Please design the moving half of a lift-off hinge for a sheet steel service door on a building-site machine. Two carry the door, 430 mm apart; 1,200 are needed a year.

Measure from the hinge axis and from the shoulder on which your part stands. The fixed pin is 9.7 mm thick and rises 18 mm above that shoulder, which is 16 mm across. The door's side wall, 1.5 mm sheet and 17 mm deep, lies 8 mm from the axis. Inside the door a level stiffening tube runs from shoulder height to 30 mm above it. At right angles to the side wall, the frame leg's flat face also lies 8 mm from the axis; your part may touch it but not cross it.

The 7 kg door pulls each hinge sideways with about 51 N. It turns 110 degrees by hand, in rain and dust, and gets a drop of oil now and then.

A plain bush does this job: 10 mm bore, 16 mm outside, 30 mm long. The outside diameter follows from the two faces 8 mm from the axis. It brings the bush against the door's side wall, where it is welded, and is the most that the leg allows.

The length matches the 30 mm stiffening tube, so the door is held at the height where it is stiff. The pin fills only the lower 18 mm of the bore. The 12 mm above it stays open at the top and takes oil from a can.

The bore is 0.3 mm larger than the pin, which leaves room for the coating. The wall is 3 mm, twice the door's sheet. All four edges are broken by 0.5 mm. Mild steel S235 welds well to the door, and 51 N asks for nothing stronger. The bush is turned and drilled from bar.

CAD program (build123d, mm):

```python
"""Hinge barrel."""

from build123d import *

HINGE_D = 16
HINGE_L = 30
HINGE_PIN_D = 10
BUSH_EDGE = 0.5


def half_section(points):
    """A section (radius, z) to revolve about Z."""
    with BuildSketch(Plane.XZ) as section:
        with BuildLine():
            Polyline(*points, close=True)
        make_face()
    return section.sketch


def ring_section(bore, outside, length, edge=BUSH_EDGE):
    """The section of a bush with its four edges broken."""
    a, b = bore / 2, outside / 2
    return half_section([(a + edge, 0), (b - edge, 0), (b, edge), (b, length - edge), (b - edge, length), (a + edge, length), (a, length - edge), (a, edge)])


with BuildPart() as barrel:
    revolve(ring_section(HINGE_PIN_D, HINGE_D, HINGE_L), Axis.Z)

result = barrel.part
```
